Design the base of a small two-wheel robot; we need one a year. Datum: centre line and wheel axle, y toward the tail, mm. Your underside lies 11.25 above the axle. Tyres (65 diameter) start at x ±52.5.

Hanging through you: motor tabs, 12 x 3, at x ±24.7 and ±46.5, y −20.5; the inner ones need 10 inboard for nuts. Upright tongues, 12 x 3: x ±48.5, y −45 and 54 (box, which spans y −67 to 93); x ±32, y 75 (skids).

M3 points: castor, 30 x 24 about y −115; driver, 37 x 37 about y −13; controller (−24.1, 67), (24.2, 65.8), (−19, 15), (8.9, 15).

A snap-in switch, cut-out 13.7 x 8.5 (long side fore and aft), panel 0.8 to 2, sits at (−60, −46) and takes 5 N downward. Wires pass at (±21, −7) and (−44.2, −58). Indoor use, about 0.8 kg in all.

Everything mounts on one flat piece, so I laser-cut it from 3 mm clear acrylic. The body is 100 wide, which leaves 2.5 to each tyre. Behind the wheels it widens to 150, and its curved tail reaches y 95 on the centre line, just past the box, whose rear corners overhang the plate by 16.

Slots have 0.25 of play. The outer tabs' slots are open to the edge, and the inner ones run 10 inboard for the nuts. M3 holes are 3.4.

The switch lies outside the body, so it gets an ear, 23 long and reaching x −69. At the plate's height it ends 4 ahead of the tyre. The switch can't snap into 3 mm, so a 17 x 6 slot milled from below leaves 1.5 at the ends of its cut-out. The ear is weakest beside the box's slot, where 10.75 of width remains: 5 N × 9.9 / (10.75 × 3² / 6) = 3 MPa, which is low for acrylic.

Two more holes and two short slots lie in the nose.

CAD program (CadQuery, mm):

```python
"""Chassis plate; z = 0 is its underside, 11.25 above the axle."""

import cadquery as cq

SIDES = (1, -1)  # left, right
ACRYLIC_T = 3
FOAM_T = 3  # paper-faced foam board
SLOT_PLAY = 0.25  # a tab or tongue in its laser-cut slot
M3_HOLE = 3.4
GEARBOX_T = 18.8
MOTOR_HOLE_X = 20.5
MOTOR_X = 45  # the gearbox's outer face
MOTOR_IN_X = MOTOR_X - GEARBOX_T
TAB_W = 12
TAB_X = (MOTOR_IN_X - ACRYLIC_T / 2, MOTOR_X + ACRYLIC_T / 2)
PLATE_W = 100
NOSE_Y, NOSE_BOW, NOSE_R = -133, 7, 9
WING_W, WING_Y, WING_R, TAIL_Y = 150, 42, 2, 95
NOSE_HOLE = (44, -119)
NOSE_SLOT, NOSE_SLOT_L = (39, -94), 9
NUT_ROOM = 10  # inboard of an inner tab, for the upper nut and its spanner
SWITCH_AT = (-60, -46)  # ahead of the right wheel, so that a finger's push goes into wheel and castor
EAR_OUT, EAR_L = 9, 23  # the ear that carries the switch
SWITCH_WAY, SWITCH_WAY_D = (-44.2, -58), 4.5  # hole for its wires
SKID_AT = (32, 75)
CASTOR_Y = -115
CASTOR_HOLES = (30, 24)
BOX_W = 100
SIDE_X = (BOX_W - FOAM_T) / 2
TONGUE_L, TONGUE_Y = 12, (-45, 54)
DRIVER_HOLES = 37
DRIVER_Y = -13
OUTPUT_Y = 6
MOTOR_WAY, MOTOR_WAY_D = (21, DRIVER_Y + OUTPUT_Y), 6  # a hole in the plate for each motor's wires
UNO_W = 53.3
UNO_REAR = 81
UNO_HOLES = [(13.97, 2.54), (15.24, 50.8), (66.04, 7.62), (66.04, 35.56)]
ROCKER_CUT = (13.5, 8.5)
ROCKER_PANEL, ROCKER_SEAT = 1.5, (ROCKER_CUT[0] + 0.2, ROCKER_CUT[1])  # what its wedges catch behind, and the cut-out in that
ROCKER_RELIEF = (17, 6)  # a slot across the cut-out thins the acrylic from behind to that panel


def both(x, y):
    return [(side * x, y) for side in SIDES]


def square(wide, long, y=0):
    return [(sx * wide / 2, y + sy * long / 2) for sy in SIDES for sx in SIDES]


def under_uno(x, y):
    """Where a point of the controller lies on the plate."""
    return (y - UNO_W / 2, UNO_REAR - x)


CASTOR_POSTS = square(*CASTOR_HOLES, CASTOR_Y)
DRIVER_POSTS = square(DRIVER_HOLES, DRIVER_HOLES, DRIVER_Y)
UNO_POSTS = [under_uno(*hole) for hole in UNO_HOLES]

half, wing, corner = PLATE_W / 2, WING_W / 2, NOSE_Y + NOSE_BOW
slot_t, ear_x = ACRYLIC_T + SLOT_PLAY, SWITCH_AT[0] - EAR_OUT
ear_front, ear_rear = SWITCH_AT[1] - EAR_L / 2, SWITCH_AT[1] + EAR_L / 2

plate = (
    cq.Workplane("XY")
    .moveTo(-half, corner)
    .threePointArc((0, NOSE_Y), (half, corner))
    .lineTo(half, WING_Y)
    .lineTo(wing, WING_Y)
    .threePointArc((0, TAIL_Y), (-wing, WING_Y))
    .lineTo(-half, WING_Y)
    .lineTo(-half, ear_rear)
    .lineTo(ear_x, ear_rear)
    .lineTo(ear_x, ear_front)
    .lineTo(-half, ear_front)
    .close()
    .extrude(ACRYLIC_T)
)
plate = plate.edges("|Z").edges("not <Y").fillet(WING_R)  # wings and ear
plate = plate.edges("|Z").edges("<Y").fillet(NOSE_R)

plate = (
    plate
    .pushPoints(both(TAB_X[0] - NUT_ROOM / 2, -MOTOR_HOLE_X))  # inner motor tabs
    .rect(slot_t + NUT_ROOM, TAB_W + SLOT_PLAY)
    .cutBlind(ACRYLIC_T)
    .pushPoints(both(TAB_X[1] + slot_t / 2, -MOTOR_HOLE_X))  # outer tabs, open to the edge
    .rect(2 * slot_t, TAB_W + SLOT_PLAY)
    .cutBlind(ACRYLIC_T)
    .pushPoints([at for y in TONGUE_Y for at in both(SIDE_X, y)])  # the box's tongues
    .rect(FOAM_T + SLOT_PLAY, TONGUE_L + SLOT_PLAY)
    .cutBlind(ACRYLIC_T)
    .pushPoints(both(*SKID_AT))
    .rect(slot_t, TONGUE_L + SLOT_PLAY)
    .cutBlind(ACRYLIC_T)
    .pushPoints([SWITCH_AT])
    .rect(ROCKER_SEAT[1], ROCKER_SEAT[0])
    .cutBlind(ACRYLIC_T)
    .pushPoints(both(*NOSE_SLOT))
    .slot2D(NOSE_SLOT_L, M3_HOLE)
    .cutBlind(ACRYLIC_T)
    .pushPoints(CASTOR_POSTS + DRIVER_POSTS + UNO_POSTS + both(*NOSE_HOLE))
    .circle(M3_HOLE / 2)
    .cutBlind(ACRYLIC_T)
    .pushPoints(both(*MOTOR_WAY))
    .circle(MOTOR_WAY_D / 2)
    .cutBlind(ACRYLIC_T)
    .pushPoints([SWITCH_WAY])
    .circle(SWITCH_WAY_D / 2)
    .cutBlind(ACRYLIC_T)
    .pushPoints([SWITCH_AT])  # relief for the switch's wedges
    .slot2D(*ROCKER_RELIEF, angle=90)
    .cutBlind(ACRYLIC_T - ROCKER_PANEL)
)

result = plate
```
